This cover closes a toy robot's drive unit and carries its electrics. Datum: floor under the robot's middle, x forward, y left, z up, mm.

- Front shell: seam at x -20, z 36 to 164; 39.8 wide to z 124, 23.8 to 154, then 15.6.
- Screws, 2.2 tapping, from behind at y ±16: z 48 into the gearbox at x -20, z 112 into bosses ending at x -23.2.
- Beams: pins from both sides at x -24, z 56 to 104, every 8. Children may push in long ones, 15.9 deep.
- Shoulder fairings: a long pin along y at x -26, z 136, through an eye 7.8 wide.
- Lithium cell, 37 x 20 x 8, centred at z 99.5, on 0.8 tape. Nothing may touch it.
- Board: back face x -16.3, screws z 121.5/143.
- Charging socket y 5.6, switch y -5.2, in the underside. Four leads run up the middle.
- Gearbox: reaches back past the seam into the cover. Side plates, y ±10.75 to ±11.95, to x -22 between z 44 and 76.2; gear wheels, y ±5.9 to ±7.4, to x -25.2 between z 47.5 and 68.2.

50,000 a year; table falls.

The cell decides the inside. A long pin pushed in from y 19.9 would reach about y 4, and the cell's side is at 10. So each row of holes has two walls. The pins' lips snap behind the first, at y 12.9. The second, at 10.5 to 11.85, closes the holes. With end ribs it forms a bay 39 mm long for the 37 mm cell, and the board lies over it.

The cover is moulded in ABS with 1.4 mm walls, parted at the seam, with a slide on each side for the pin holes. It is a tray 8 mm deep, with corners rounded 6 mm. Along the holes it fills out into a square-edged rail with a beam's rounded ends, so that beams seat on it. Above z 124 it thins to a flat tongue, which carries the eye for the fairings' pin.

Screw heads sink into 4.8 mm wells. Two ribs make a channel that keeps the leads from the gears, and two angles hold the switch in its recess.

The part in build123d (millimetres):

```python
"""Back cover, drawn lying on its seam: x is the height above the floor, y is left, and z runs back from the seam (z 0 is the robot's x -20)."""

import math
from functools import cache
from build123d import *

PITCH = 8.0
PLAY = 0.1                      # off each side of a piece
DRAFT = 0.5
BEAM_W, BEAM_T = 7.4, 7.8
HOLE_D, CBORE_D, CBORE_H = 4.8, 6.2, 0.8        # standard pin hole
LAND = BEAM_T / 2 - CBORE_H     # from a beam's middle to the floor of its counterbore
LEAD = 0.15
SEAM_X = -20.0
SHELL, SHELL_R = 1.4, 0.7       # the wall, and the radius in its hidden corners
MODULE_W, TOWER_W, NECK_W = 39.8, 23.8, 15.6
MODULE_Z = 36.0
COVER_Z = 124.0
TOWER_Z = 154.0
NECK_Z = 164.0
BACK_X = -28.0
REAR_X = -24.0
REAR_HOLES = [56.0 + PITCH * k for k in range(7)]
SCREW_Y, SCREW_Z = 16.0, (48.0, 112.0)
GROOVE_Y, GROOVE_W, GROOVE_L = 8.0, 2.4, 74.0
COVER_R, RING_D, RING_H = 6.0, 7.4, 0.3                         # the cover's round corners, and the rings at its screws
KNUCKLE_X, KNUCKLE_Z = -26.0, 136.0
PILOT_D, PILOT_L, CLEAR_D, BOSS_D, SEAT_T = 1.7, 6.2, 2.4, 4.4, 1.2     # for 2.2 tapping screws
SPIGOT = 3.2
BOARD_X = -16.3
BOARD_SCREWS = (121.5, 143.0)
CHANNEL_Z, CHANNEL_W = (52.0, 72.0), 4.2
BAY_Y, BAY_T, BAY_Z = 10.5, 1.35, (76.5, 106.2)                 # the wall that ends the rear holes, and where it rises to the board
LOW_RIB_X = -22.3                                               # the cover's ribs stop short of the gearbox
CELL, CELL_Z, TAPE_T = (37.0, 20.0, 8.0), 99.5, 0.8             # 802035 pouch with its protection board
CELL_ROOM = CELL[0] + 2.0
PORT_Y = 5.6
PORT_W = 7.5
PORT_T = 2.5
SWITCH = (8.6, 3.7, 3.6)
LEVER = 1.5
SWITCH_Y, SWITCH_Z, SWITCH_TRAVEL = -5.2, MODULE_Z + 0.9, 2.0
TOP = (Align.CENTER, Align.CENTER, Align.MAX)
SLANT = math.tan(math.radians(DRAFT))
X = Vector(1, 0, 0)
Y = Vector(0, 1, 0)


def rect(x0, x1, y0, y1):
    return [(x0, y0), (x1, y0), (x1, y1), (x0, y1)]


def outline(points):
    clockwise = sum(a[0] * b[1] - b[0] * a[1] for a, b in zip(points, [*points[1:], points[0]])) < 0
    with BuildSketch() as s:
        Polygon(*(points[::-1] if clockwise else points), align=None)
    return s.sketch


def drafted(shape, z0, z1):
    """A sketch or a list of corners drawn from z0 to z1, narrowing by the draft."""
    with BuildPart() as p:
        extrude(outline(shape) if isinstance(shape, list) else shape, amount=abs(z1 - z0), taper=DRAFT)
        if z1 < z0:
            mirror(about=Plane.XY, mode=Mode.REPLACE)
    return Pos(0, 0, z0) * p.part


def slab(x0, x1, y0, y1, z0, z1):
    with BuildPart() as p:
        with Locations(((x0 + x1) / 2, (y0 + y1) / 2, (z0 + z1) / 2)):
            Box(abs(x1 - x0), abs(y1 - y0), abs(z1 - z0))
    return p.part


def turned(profile):
    """Corners (radius, z) revolved about z."""
    with BuildPart() as p:
        revolve(Plane.XZ * outline(profile), Axis.Z)
    return p.part


def peg(d, z0, z1):
    """A round boss or core of diameter d at z0, narrowing by the draft to z1."""
    return turned([(0, z0), (d / 2, z0), (d / 2 - abs(z1 - z0) * SLANT, z1), (0, z1)])


def rod(d, z0, z1):
    return turned(rect(0, d / 2, z0, z1))


def across(x, y, z, side=1):
    """Lays a feature's z axis along +y or -y."""
    return Location(Plane((x, y, z), x_dir=X, z_dir=side * Y))


@cache
def half_hole(depth=BEAM_T / 2, reach=1.0):
    """A pin hole from the counterbored face of a beam that lies about z = 0, to a depth."""
    face = BEAM_T / 2
    return turned([(0, face - depth), (HOLE_D / 2, face - depth), (HOLE_D / 2, LAND - LEAD), (HOLE_D / 2 + LEAD, LAND), (CBORE_D / 2, LAND),
                   (CBORE_D / 2 + 0.04, face), (CBORE_D / 2 + 0.04 + reach * SLANT, face + reach), (0, face + reach)])


def other_hand(piece):
    with BuildPart() as p:
        add(piece)
        mirror(about=Plane.XZ, mode=Mode.REPLACE)
    return p.part


def waist_outline():
    """The hourglass between two pin holes; its waist is closed"""
    with BuildSketch() as s:
        Rectangle(3.4, BEAM_W - 1.9)
        Rectangle(4, 2.4, mode=Mode.SUBTRACT)
        with GridLocations(PITCH, 0, 2, 1):
            Circle(4.05, mode=Mode.SUBTRACT)
    return s.sketch


def lug_outline(up):
    """A pin eye about the origin, with a drafted shank that rises to `up`."""
    r = BEAM_W / 2
    with BuildSketch(Plane.XZ) as s:
        with BuildLine():
            ThreePointArc((-r, 0), (0, -r), (r, 0))
            Polyline((r, 0), (r + up * SLANT, up), (-r - up * SLANT, up), (-r, 0))
        make_face()
    return s.sketch


def lug(y0, y1, up):
    """That eye from y0 to y1, drafted on its faces too."""
    with BuildPart() as p:
        extrude(Pos(0, y0, 0) * lug_outline(up), amount=y1 - y0, dir=Y)
        add(drafted(rect(-PITCH, PITCH, y0, y1), up, -BEAM_W), mode=Mode.INTERSECT)
    return p.part


def depth(x):
    return abs(x - SEAM_X)


def inner_wall(z0, z1, width, top, bottom):
    """The second wall that a side pin snaps behind, drawn from the roof down."""
    y, spread = width / 2 + PLAY - PITCH / 2 - LAND, (top - bottom - PITCH / 2) * SLANT
    return drafted(rect(z0, z1, y - spread, y + 1.3 + spread), top, bottom)


def underside_rooms(hand):
    """Each half's share of the openings for the socket and the switch. hand: 1 if the piece's y is the robot's."""
    port, switch, stroke = hand * PORT_Y, hand * SWITCH_Y, (LEVER + SWITCH_TRAVEL) / 2 + 0.3
    return [slab(MODULE_Z - 1, MODULE_Z + SHELL + 0.5, port - PORT_W / 2 - 0.05, port + PORT_W / 2 + 0.05, -1, PORT_T / 2 + 0.05),
            slab(MODULE_Z - 1, MODULE_Z + SHELL, switch - stroke, switch + stroke, -1, LEVER / 2 + 0.2),
            slab(SWITCH_Z, MODULE_Z + SHELL + 0.1, switch - SWITCH[0] / 2 - 0.05, switch + SWITCH[0] / 2 + 0.05, -1, SWITCH[1] / 2 + 0.05)]


def cover_side_cores(side):
    """What a side slide forms: pin holes with the pockets between them, the ring beside the upper screw, and the knuckle's hole."""
    wide = side * (MODULE_W / 2 + PLAY - PITCH / 2)
    with BuildPart() as pocket:
        extrude(Pos(0, 0, BEAM_T / 2 - 0.5) * waist_outline(), amount=20)
    return [*[across(z, wide, depth(REAR_X), side) * half_hole(BEAM_T / 2 + LAND + 0.1, 20) for z in REAR_HOLES],
            *[across(z + PITCH / 2, wide, depth(REAR_X), side) * core for z in REAR_HOLES[:-1] for core in pocket.solids()],
            across(SCREW_Z[1], wide, depth(REAR_X), side) * turned([(0, 3.3), (HOLE_D / 2, 3.3), (HOLE_D / 2, 3.55), (CBORE_D / 2, 3.55), (CBORE_D / 2, 24), (0, 24)]),
            across(KNUCKLE_Z, 0, depth(KNUCKLE_X), side) * half_hole(reach=30)]


def cover_form(inset):
    """A tray with round corners; along the pin holes a rail like a beam fills them out."""
    back, half = depth(BACK_X) - inset, MODULE_W / 2 - inset
    z0, z1 = REAR_HOLES[0] - BEAM_W / 2 + inset, REAR_HOLES[-1] + BEAM_W / 2 - inset
    with BuildPart() as box:
        add(drafted(rect(MODULE_Z + inset, COVER_Z - inset, -half, half), 0, back))
    with BuildPart() as rail:
        add(drafted(rect(z0, z1, -half, half), 0, back))
        fillet(rail.edges().group_by(Axis.Z)[-1].filter_by(Axis.Y), BEAM_W / 2 - inset)
    with BuildPart() as p:
        add(box.part)
        fillet(p.edges().group_by(Axis.Z)[-1].filter_by(Axis.X), COVER_R - inset)
        if inset:
            ends = [face for face in p.faces() if abs(face.normal_at().X) > 0.9]
            fillet([edge for face in ends for edge in face.edges() if edge.center().Z > PLAY], SHELL_R)
        add(rail.part)
        if not inset:
            with BuildPart(mode=Mode.PRIVATE) as rings:
                extrude(Pos(SCREW_Z[1], 0, depth(REAR_X)) * Rot(180, 0, 0) * lug_outline(depth(REAR_X)), amount=MODULE_W, dir=Y, both=True)
                add(box.part, mode=Mode.INTERSECT)
            add(rings.part)
    return p.part


def switch_clasp(floor):
    """A bed and two angles that hold the switch down in its recess."""
    low, top, end, rise = MODULE_Z + SHELL + 0.2, SWITCH_Z + SWITCH[2] + 0.05, SWITCH[0] / 2 - 0.02, -SWITCH[1] / 2
    angle = [(low, end), (top, end), (top, end - 1.2), (top + 1.1, end - 1.2), (top + 1.1, end + 1.1), (low, end + 1.1)]
    with BuildPart() as p:
        with Locations((0, SWITCH_Y)):
            add([drafted([(z, side * y) for z, y in angle], floor + 0.2, rise) for side in (1, -1)])
            add(drafted(rect(top - 1.6, top - 0.5, -end - 0.5, end + 0.5), floor + 0.2, SWITCH[1] / 2 + 0.05))
    return p.part


back, board, low = depth(BACK_X), -depth(BOARD_X), depth(LOW_RIB_X)
floor = back - SHELL
with BuildPart() as p:
    add(cover_form(0))
    with Locations(*[(z, side * SCREW_Y) for z in SCREW_Z for side in (1, -1)]):
        add(peg(RING_D, 1, back + RING_H))
    add(cover_form(SHELL), mode=Mode.SUBTRACT)
    for z0, z1, width in ((COVER_Z - 0.5, TOWER_Z, TOWER_W), (TOWER_Z - 1, NECK_Z, NECK_W)):
        add(slab(z0, z1, -width / 2, width / 2, 0, SHELL))
    with Locations(Pos(KNUCKLE_Z, 0, depth(KNUCKLE_X)) * Rot(180, 0, 0)):
        add(lug(-BEAM_T / 2, BEAM_T / 2, depth(KNUCKLE_X) - 1))
    with Locations(Pos((MODULE_Z + COVER_Z) / 2, 0, back)), GridLocations(0, 2 * GROOVE_Y, 1, 2):
        Box(GROOVE_L, GROOVE_W, 0.45, align=TOP, mode=Mode.SUBTRACT)
    # inside: a second wall for the pins to snap behind, and a third that ends their holes. Tied to the second between the holes,
    # it stops any pin or axle; with the end ribs and the board that rests on it, it boxes the cell in
    bay, ends = (BAY_Y, BAY_Y + BAY_T), [CELL_Z + side * (CELL_ROOM + 1.1) / 2 for side in (-1, 1)]
    walls = [inner_wall(REAR_HOLES[0] - 6, REAR_HOLES[-1] + 6, MODULE_W, floor + 0.2, 0.2),
             *[drafted(rect(z0, z1, *bay), floor + 0.2, top) for z0, z1, top in ((REAR_HOLES[0] - 4.5, BAY_Z[0] + 1, low), (*BAY_Z, board), (BAY_Z[1] - 1, ends[1], 0.2))],
             *[drafted(rect(z - 0.55, z + 0.55, BAY_Y + 0.5, BAY_Y + 3), floor + 0.2, low) for z in (REAR_HOLES[0] - PITCH / 2, *[z + PITCH / 2 for z in REAR_HOLES])],
             drafted(rect(*CHANNEL_Z, CHANNEL_W / 2, CHANNEL_W / 2 + 1.1), floor + 0.2, low),     # keeps the leads from the gears
             slab(COVER_Z + 2, TOWER_Z - 4, TOWER_W / 2 - SHELL - 1.1, TOWER_W / 2 - SHELL - 0.1, -1.2, 0.2)]   # locates the cover
    add([*walls, *map(other_hand, walls)])
    add(drafted(rect(ends[0] - 0.6, ends[0] + 0.55, -BAY_Y - 0.5, BAY_Y + 0.5), floor + 0.2, floor - TAPE_T - CELL[2]))
    add(drafted(rect(ends[1] - 0.55, ends[1] + 0.6, -5.5, 5.5), floor + 0.2, 0.2))
    add(switch_clasp(floor))
    for z in BOARD_SCREWS:
        root = floor if z < COVER_Z else 0
        with Locations((z, 0)):
            add(peg(BOSS_D + 0.2, root + 0.2, board))
            if z > COVER_Z:
                add(peg(BOSS_D + 0.2, SHELL, board + PILOT_L + 1))
            add(peg(PILOT_D + 0.05, board, max(root + 0.4, board + PILOT_L)), mode=Mode.SUBTRACT)
    for side in (1, -1):
        for z, seat in zip(SCREW_Z, (0, SPIGOT)):
            with Locations((z, side * SCREW_Y)):
                add(peg(6.9, floor + 0.2, seat))
                add([peg(HOLE_D, back + RING_H, seat + SEAT_T), rod(CBORE_D, back - 0.4, back + RING_H), rod(CLEAR_D, 0, back)], mode=Mode.SUBTRACT)
        add(cover_side_cores(side), mode=Mode.SUBTRACT)
    add(underside_rooms(1), mode=Mode.SUBTRACT)

result = p.part
```
